We need 60,000 catches a year to stop an NH3 fuse sliding back up out of its seat in a switch cover when closing pushes it with up to an estimated 110 N. The catch lies in a pocket 36 mm wide; with y down from the pocket's upper end wall and z forward from its floor, a sliding window closes it at z 11.7, a floor rib 2.5 mm high crosses it from y 30.7 to 32.7, and the window's hooks take the room beyond y 38. The fuse's live lug, 18 to 25 mm wide with its top at z 6.2, enters with its upper face at y 1.5 and slides down to y 14, while two 50° ramps on the window, 13.4 to 15.1 mm either side of centre with their tips at y 8, z 5.2, move 10 mm down and must free the fuse only after the first 6 mm.

Two things are asked of one small part: a solid stop for the fuse and a soft spring for the window. It rests on a live lug just behind the window, so I mould it in glass-filled V0 PA6, with springs and frame in one.

Two pawls drop 1.4 mm behind the lug. They reach almost to the end wall, so the wall takes the thrust and the leaves stay out of it. On the narrowest lug each pawl bears over 4 x 1.4 mm: 55 / 5.6 = 10 MPa. The pawls thin toward the end wall, where they rise furthest.

Each pawl hangs on a leaf 1 mm thick. The ramp meets the leaf's end after about 7 mm and lifts it 3.4 mm. The frame steps over the floor rib to put the leaf's root beyond it, which gives 21.2 mm of free length and a strain of 1.5 x 1 x 3.4 / 21.2² = 1.1%. With the root on the near side, 14.2 mm would remain, and 2.5%.

All faces open forward or rearward, so the mould needs no slides.

The part in build123d (millimetres):

```python
"""Fuse catch.

Here y runs up and z forward from the top of the lug: the pocket's upper end wall is at y 48, its floor at z -6.2.
"""

from build123d import *

DRAFT = 0.6
PLAY = 0.2
SIDE_PLAY = 0.3
RIB_T = 2
BLADE_Z = 56
LUG_GAP = 62
LUG_T = 3
LUG_H = 10
NECK_H = 4
NECK_Z = BLADE_Z + 60
LUG_IN, LUG_OUT = LUG_GAP / 2, LUG_GAP / 2 + LUG_T
FRONT = 133.5
VIEW_HIGH = 48
SEAT_TOP = NECK_Z + NECK_H - PLAY
PANE_T = 2
PANE_Z = FRONT - PANE_T
CATCH_Y, LEDGE_Y, RAIL, LEAF, LEAF_T, LEAF_END = 10.5, 17.5, (15.8, 17.6), (10.3, 15), 1, 33.7
LEAF_Z = NECK_Z + LUG_H
PAWL_X, PAWL_HEEL, PAWL_H, PAWL_Y, PAWL_END = 5, (7.5, 12.5), 1.4, LUG_OUT + 0.9, VIEW_HIGH - 2 * PLAY
PAWL_SLOPE = 6.5


def span(x0, x1, y0, y1, mode=Mode.ADD):
    """A rectangle by its edges."""
    with Locations(((x0 + x1) / 2, (y0 + y1) / 2)):
        Rectangle(abs(x1 - x0), abs(y1 - y0), mode=mode)


def drafted(x0, x1, y0, y1, root, tip, mode=Mode.ADD):
    """A rib or pocket that has these edges at the height root and narrows by the draft toward tip."""
    solid = Solid.extrude_taper(Face.make_rect(abs(x1 - x0), abs(y1 - y0)), (0, 0, abs(tip - root)), DRAFT)
    add(solid.moved(Location(((x0 + x1) / 2, (y0 + y1) / 2, root), (0 if tip > root else 180, 0, 0))), mode=mode)


# Two sprung pawls drop between the upper lug and the end of the window's pocket, which takes the closing fuse's thrust
rear, front = SEAT_TOP - LEAF_Z, PANE_Z - PLAY - LEAF_Z
with BuildPart() as catch:
    # Right pawl, thinner toward its heel, which rises furthest
    with BuildSketch(Plane.XY.offset(-PAWL_H)):
        Polygon((PAWL_X, PAWL_Y), (PAWL_HEEL[1], PAWL_Y), (PAWL_HEEL[1], PAWL_END), (PAWL_HEEL[0], PAWL_END))
    extrude(amount=PAWL_H + LEAF_T)
    split(bisect_by=Plane(Location((0, PAWL_Y, LEAF_T), (-PAWL_SLOPE, 0, 0))), keep=Keep.BOTTOM)
    # Its leaf, and a tab that lies on the lug's head
    with BuildSketch():
        span(*LEAF, CATCH_Y + 1, LEAF_END)
        span(*PAWL_HEEL, LUG_IN - 1, PAWL_Y)
    extrude(amount=LEAF_T)
    # Frame between seat and pane, stepped over the seat's rib
    for tip, start in (front, CATCH_Y), (rear, LEDGE_Y):
        drafted(*RAIL, start, PAWL_END - SIDE_PLAY, 0, tip)
    drafted(-1, RAIL[1], CATCH_Y, CATCH_Y + RIB_T, 0, front)
    mirror(about=Plane.YZ)

result = catch.part
```
